This cover closes one side of a drone's hub between two arm sockets and keeps rain off the electronics. Measure from the hub's centre and from the floor plate's inner face.

- Floor and roof plates are 68 mm apart; their edge lies 110 mm out.
- The sockets stand at 45° to either side. Their flanks are 25 mm off the arm's centre line, each with two M3 threads 140 mm out along that line, 20 and 48 mm up.
- A landing-gear mount, 34 mm wide, comes out through the middle, from the floor up to 50 mm. Inside the cover it reaches up to the roof plate, 106 mm out. It is already in place when the cover goes on from outside.
- Antenna leads up to 3 mm thick leave 20 mm to each side of the middle, 49 mm up.
- It carries no load beyond handling.
- 200 a year.

The cover has angled ends, notches and inward lips, and only 200 are needed a year. Sintered PA12 makes all that in one piece without a mould.

The wall is 2 mm thick and stands 0.3 mm clear of both plates. Its ends turn outward along the socket flanks as 2.5 mm tabs. Their screw holes are 3.9 mm, loose enough for M3 after printing scatter.

The middle notch is 34.6 mm wide, open at the bottom and 52 mm high, so the cover slides on over the fitted mount. A 6 mm slot across the top of the notch widens it to 47 mm, which gives each antenna lead a way out beside the mount. About 16 mm of wall still bridges the notch.

Lips 5 mm deep stiffen the top and bottom edges. They are cut away across the middle, where the mount stands right behind the wall.

CAD program (FreeCAD, mm):

```python
"""Side cover, drawn at -y. The origin is on the hub's axis, 386 mm below the floor plate's inner face."""

import math
import FreeCAD as App
import Part
from FreeCAD import Vector

CLEAR = {2: 2.4, 2.5: 2.9, 3: 3.4, 4: 4.5, 5: 5.5, 6: 6.6}  # ISO 273 medium
PRINT_PLAY = 0.5  # of a hole in sintered nylon
CRUSH_L = 34
FLOOR_Z, HUB_GAP, HUB_HALF = 386, 68, 110
MID_Z = FLOOR_Z + HUB_GAP / 2
EAR_R, EAR_W = 145, 50
COVER, COVER_TAB, COVER_PLAY, COVER_LIP = 2, 2.5, 0.3, 5
COVER_SCREW_R, COVER_SCREW_Z = 140, 14
MOUNT_W = CRUSH_L
NOTCH_Z = 438


def polar(r, angle, across=0):
    c, s = math.cos(math.radians(angle)), math.sin(math.radians(angle))
    return r * c - across * s, r * s + across * c


def cover():
    """A wall between two sockets, drawn at -y, with a tab on each of them."""
    height = HUB_GAP - 2 * COVER_PLAY

    def half(wall, tab):
        return [(wall - (EAR_W / 2 + tab) * math.sqrt(2), -wall), polar(EAR_R, -45, -EAR_W / 2 - tab)]

    right = half(HUB_HALF, COVER_TAB) + half(HUB_HALF - COVER, 0)[::-1]
    points = [Vector(x, y, FLOOR_Z + COVER_PLAY) for x, y in right + [(-x, y) for x, y in right[::-1]]]
    wall = Part.Face(Part.makePolygon(points + points[:1])).extrude(Vector(0, 0, height))
    lips = [Part.makeBox(130, COVER_LIP, COVER,
                         Vector(-65, COVER - HUB_HALF, MID_Z + side * (height - COVER) / 2 - COVER / 2))
            for side in (-1, 1)]  # stiffening lips
    wall = wall.multiFuse(lips).removeSplitter()
    holes = [Part.makeCylinder((CLEAR[3] + PRINT_PLAY) / 2, COVER_TAB, seat, way) for seat, way in TAB_SEATS]
    return wall.cut(holes)


# each screw's place on the tab's outer face, and the way into the tab
TAB_SEATS = [(Vector(*polar(COVER_SCREW_R, a, side * (EAR_W / 2 + COVER_TAB)), MID_Z + z),
              Vector(*polar(0, a, -side), 0))
             for a, side in ((225, 1), (315, -1)) for z in (-COVER_SCREW_Z, COVER_SCREW_Z)]

# a notch for the leg mount, and on each side of it one for an antenna's lead
notch_x = (MOUNT_W + 0.6) / 2
lead_r = 3
lead_x = (MOUNT_W + 13) / 2 - lead_r


def on_face(x, z):
    return Vector(x, -HUB_HALF, z)


low, mid = NOTCH_Z - 2 * lead_r, NOTCH_Z - lead_r
bottom = NOTCH_Z - HUB_GAP
notch = Part.Wire([
    Part.LineSegment(on_face(-notch_x, bottom), on_face(notch_x, bottom)).toShape(),
    Part.LineSegment(on_face(notch_x, bottom), on_face(notch_x, low)).toShape(),
    Part.LineSegment(on_face(notch_x, low), on_face(lead_x, low)).toShape(),
    Part.Arc(on_face(lead_x, low), on_face(lead_x + lead_r, mid), on_face(lead_x, NOTCH_Z)).toShape(),
    Part.LineSegment(on_face(lead_x, NOTCH_Z), on_face(-lead_x, NOTCH_Z)).toShape(),
    Part.Arc(on_face(-lead_x, NOTCH_Z), on_face(-lead_x - lead_r, mid), on_face(-lead_x, low)).toShape(),
    Part.LineSegment(on_face(-lead_x, low), on_face(-notch_x, low)).toShape(),
    Part.LineSegment(on_face(-notch_x, low), on_face(-notch_x, bottom)).toShape(),
])

part = cover()
part = part.cut(Part.Face(notch).extrude(Vector(0, COVER, 0)))
part = part.cut(Part.makeBox(MOUNT_W + 0.6, COVER_LIP, HUB_GAP,
                             Vector(-notch_x, COVER - HUB_HALF, MID_Z - HUB_GAP / 2)))

result = part.removeSplitter()
Part.show(result)
```
